Each coil side in a 200 V motor's stator needs insulation from the iron around it and from the coil of another phase beside it. The slot is 44 mm long; taking the tooth's centre line as x and the motor's axis as zero, the tooth's flank lies at y 3.4 mm, the slot reaches from x 25.2 to 33.4 mm, and its middle, where the neighbour's half begins, is a line through the axis at 15°. Wire of 0.75 mm is wound onto the tooth with the insulation already in place, over end insulators that stand 2.6 mm above the iron, and a 2.5 kV impulse asks for at least 1.5 mm of path from wire to iron; 1,440,000 pieces a year.

I wrap the coil side completely, with one strip of 0.2 mm polyester film, cut on a steel-rule die and creased hot. A plain U against the iron would leave nothing between the two phases in the slot. With a full wrap on each coil there are at least two layers between them.

The strip follows the shoe, the tooth's flank and the yoke, and ends in two flaps along the slot's middle. They stay open while the tooth is wound and are then folded shut. The flaps lap by 2.5 mm, from 25.9 to 28.4 mm, so the way out between them is longer than the 1.5 mm asked.

The liner is 47.6 mm long and stands 1.8 mm out of each end of the iron. With its own thickness that makes a path of 2.0 mm round the end, and it still stays below the 2.6 mm beds that the wire turns over.

CAD program (build123d, mm):

```python
"""Slot liner."""

import functools
import math
from build123d import *

TEETH = 12
STACK = 44
TOOTH_W = 6.8
SHOE_BACK = 25.2
YOKE_FACE = 33.4
LINER_T, LINER_R, LINER_OVER, FLAP_PLAY = 0.2, 0.3, 1.8, 0.03
LAP_FROM, LAP_TO = 25.9, 28.4
HALF_PITCH = 180 / TEETH


def beside_slot_middle(x, off):
    """The point at x that lies so far from the slot's middle line, on the tooth's side."""
    return x, (x * math.sin(math.radians(HALF_PITCH)) - off) / math.cos(math.radians(HALF_PITCH))


def liner_corners(deep):
    """So deep under the liner's outside: short flap, shoe, flank of the tooth, yoke, long flap."""
    shoe, yoke, flank, slant = SHOE_BACK + deep, YOKE_FACE - deep, TOOTH_W / 2 + deep, deep * math.sin(math.radians(HALF_PITCH))
    return [
        *[beside_slot_middle(x, LINER_T + 2 * FLAP_PLAY + deep) for x in (LAP_TO + slant, shoe)],
        (shoe, flank), (yoke, flank),
        *[beside_slot_middle(x, FLAP_PLAY + deep) for x in (yoke, LAP_FROM + slant)],
    ]


@functools.cache
def make_slot_liner():
    """Wraps one side of a coil, and so also parts it from the next phase. Its creased flaps are held open for winding."""
    with BuildPart() as liner:
        with BuildSketch():
            with BuildLine():
                outside, inside = liner_corners(0), liner_corners(LINER_T)
                FilletPolyline(*outside, radius=LINER_R + LINER_T)
                FilletPolyline(*inside, radius=LINER_R)
                Line(outside[0], inside[0])
                Line(outside[-1], inside[-1])
            make_face()
        extrude(amount=STACK / 2 + LINER_OVER, both=True)
    return liner.part


result = make_slot_liner()
```
